A chain sprocket is driven by this shaft, which carries a worm wheel between two bearings. Distances are from the wheel's middle, positive toward the sprocket.

The wheel's hub has a 32 bore, runs from -20 to +20 and is pressed on from the negative end over a 10 x 8 x 32 key; its keyway reaches 19.3 from the axis. A loose spacer, 32.2 in the bore, fills -41 to -20. Bearing cones, 30 bore and 16 wide, have their inner faces at -41 and +41. A 30 mm lip seal runs between 63 and 70, and the case ends at 70. At the other end a closed cover leaves room to -62.

Sprocket hubs have a 1 in bore, a 1/4 in key and up to 50 length, and need a means of holding them endways. Mid-hub is at 104.

Torque is 52 N m, 75 in a jam, at 175 rpm either way. The chain pulls 2,000 N. Build 2,000 a year.

Bending decides the strength. The pull at 104 acts 63 mm beyond the bearing's shoulder: 126 N m, or 51 MPa in the 29.4 mm relief there. Plain C45 bar carries that easily. It is turned, its keyways are milled, and the seats and seal land are ground.

The diameters fall from a 37 mm collar toward both ends, so every piece slides on from its own side. The collar fills 20 to 41 and stops both the wheel and the near cone. The wheel's seat is 32.03, a 0.03 press, but only from -8 onward. Before it lies a 31.96 pilot: the hub finds its key at -16, while it still slides.

Cone seats are 30.02. The seal land is 29.96, so the cone passes over it freely.

The sprocket end is 25.39 across, from 76 to 132, with a 46 mm keyway. An M8 thread in the end face, 16 deep, takes a screw and washer to hold the hub, with a ring on the shaft to fill the length beyond it.

The model, in CadQuery:

```python
"""Output shaft."""

from math import radians, tan
import cadquery as cq

PORT_D = 16.66
PITCH = {8: 1.25, 10: 1.5, PORT_D: 1.337}
TAP_DRILL = {8: 6.8, 10: 8.5, PORT_D: 15.25}
OUTPUT_SEAL = (30, 45, 7)
OUTPUT_BEARING = 30, 62, 17.25, 16, 14, 50, 14  # 30206
PRESS = 0.02
CONE_Y = 41  # the shoulders that the output cones stand against
CENTRE_DEPTH, RELIEF_W, RELIEF_DEPTH = 3, 2, 0.3  # centre hole in the blind end, and grinding reliefs
CENTRE_D = 2 * CENTRE_DEPTH * tan(radians(30))
HUB_W = 40
HUB_BORE = 32
KEY_W = 10
KEY_H = 8
KEY_L = 32
KEY_DEPTH = 5
SHAFT_D, LAND_D, STEP_Y, SHAFT_END, END_TAP = 25.39, OUTPUT_SEAL[0] - 0.04, 76, 132, (8, 16)  # for a hub of 1 in bore
KEYWAY_W, KEYWAY_DEPTH = 6.37, 3.6  # ANSI B17.1, for a 1/4 in square key
KEYWAY_L, COLLAR_D, SHAFT_BACK = 46, 37, -59
WHEEL_PRESS, PILOT_D, PILOT_END = 0.03, HUB_BORE - 0.04, -9  # H7/r6; the hub slides on the pilot until it has found its key
CONE_RELIEF = OUTPUT_BEARING[0] - 2 * RELIEF_DEPTH, CONE_Y, CONE_Y + RELIEF_W
HUB_RELIEF = HUB_BORE - 2 * RELIEF_DEPTH, HUB_W / 2 - RELIEF_W, HUB_W / 2


def section(*points):
    """A half section through the z axis, from its corners as (diameter, z)."""
    return cq.Workplane("XZ").polyline([(d / 2, z) for d, z in points]).close()


def drill_depth(d, depth):
    return depth + 2 * PITCH[d]


def drill_point(d):
    return d / 2 * tan(radians(20))


def tapped_hole(d, depth):
    """A blind tapped hole that runs down from z = 0."""
    core, floor = TAP_DRILL[d], -drill_depth(d, depth)
    hole = section((0, 0), (d, 0), (d, -depth), (core, -depth), (core, floor), (0, floor - drill_point(core)))
    return hole.revolve(360, (0, 0, 0), (0, 1, 0))


def groove(d, z_a, z_b):
    """The ring that a grooving tool takes out of a shaft, down to d."""
    return section((d, z_a), (d + 4, z_a), (d + 4, z_b), (d, z_b)).revolve(360, (0, 0, 0), (0, 1, 0))


def drive_end_outline(stock=0):
    """From the output end to the collar; stock is on the diameters that are ground."""
    end, land, seat = SHAFT_D + stock, LAND_D + stock, OUTPUT_BEARING[0] + PRESS + stock
    cone_end = CONE_Y + OUTPUT_BEARING[2]
    return [(end - 2, SHAFT_END), (end, SHAFT_END - 1), (end, STEP_Y), (land - 2, STEP_Y), (land, STEP_Y - 1.5),
            (land, cone_end + 1), (seat, cone_end), (seat, CONE_Y), (COLLAR_D, CONE_Y), (COLLAR_D, HUB_W / 2)]


def wheel_end_outline(stock=0):
    """From the blind end to the collar"""
    seat, hub = OUTPUT_BEARING[0] + PRESS + stock, HUB_BORE + WHEEL_PRESS + stock
    return [(seat - 2, SHAFT_BACK), (seat, SHAFT_BACK + 1), (seat, 1 - CONE_Y), (PILOT_D + stock, 3 - CONE_Y),
            (PILOT_D + stock, PILOT_END), (hub, PILOT_END + 1), (hub, HUB_W / 2), (COLLAR_D, HUB_W / 2)]


shaft = (
    section((0, SHAFT_BACK + CENTRE_DEPTH), (CENTRE_D, SHAFT_BACK), *wheel_end_outline()[:-1],
            *reversed(drive_end_outline()), (0, SHAFT_END))
    .revolve(360, (0, 0, 0), (0, 1, 0))
    .cut(groove(*CONE_RELIEF))
    .cut(groove(*HUB_RELIEF))
    .cut(tapped_hole(*END_TAP).translate((0, 0, SHAFT_END)))
)
for floor, z, length, width in ((SHAFT_D / 2 - KEYWAY_DEPTH, SHAFT_END, 2 * KEYWAY_L, KEYWAY_W),
                                (HUB_BORE / 2 - KEY_DEPTH, 0, KEY_L, KEY_W)):
    keyway = cq.Workplane("YZ", origin=(floor, 0, z)).slot2D(length, width, 90).extrude(KEY_H)
    shaft = shaft.cut(keyway)

result = shaft
```
